Seven cables and hoses run through the hollow shaft of a robot's roll joint. The shaft spins at up to 2500 rpm while the cables only twist slowly. This part keeps the two apart.

- Measure from the face of the reducer's output hub, which turns with the forearm. The bore behind it is Ø29 throughout, and its spinning part ends 82 mm from that face.
- The forearm is screwed against the same face. It has a recess Ø50.2 and 2 mm deep there, and a Ø46 cable way beyond.
- The part must turn with the forearm and never touch the shaft.
- The strands are 3 to 4.5 mm thick. Their plugs, up to Ø16, are pulled through one at a time beside the other strands.
- The strands slide and twist against it, ±170°, lightly greased.
- It must come out when the forearm is off. 300 a year.

Cable jackets rub here for the robot's whole life, so the surface should be slippery and free of sharp edges. Acetal gives that, and it turns cleanly from rod.

The space is a 29 mm bore. I leave 0.4 mm all round to the spinning shaft, which makes the tube 28.2 mm outside, and give it a 25 mm bore. The wall is then 1.6 mm. A Ø16 plug leaves 9 mm beside it for the other strands.

A flange Ø50 × 2 mm fills the forearm's recess. It is wider than the 46 mm cable way, so it is trapped between forearm and hub and needs no screws. The tube is 85 mm long overall and ends 1 mm past the last spinning edge. Both mouths are chamfered inside, 1 mm at the flange and 0.5 mm at the far end, so that plugs and jackets don't catch.

CAD program (CadQuery, mm):

```python
"""Cable tube. z = 0 is the flange's face toward the forearm; the reducer hub's face lies at z = 2, and the tube runs on into the shaft toward +z."""

import cadquery as cq

TUBE = dict(d=28.2, bore=25, flange=(50, 2), length=85)


def tube_profiles():
    r, bore_r, (flange_d, flange), long = TUBE["d"] / 2, TUBE["bore"] / 2, TUBE["flange"], TUBE["length"]
    return ([(flange_d / 2, 0), (flange_d / 2, flange), (r, flange), (r, long - 0.3), (r - 0.3, long)],
            [(bore_r + 1, 0), (bore_r, 1), (bore_r, long - 0.5), (bore_r + 0.5, long)])


outside, inside = tube_profiles()
tube = (
    cq.Workplane("XZ")
    .polyline(outside + inside[::-1])
    .close()
    .revolve(360, (0, 0, 0), (0, 1, 0))
)

result = tube
```
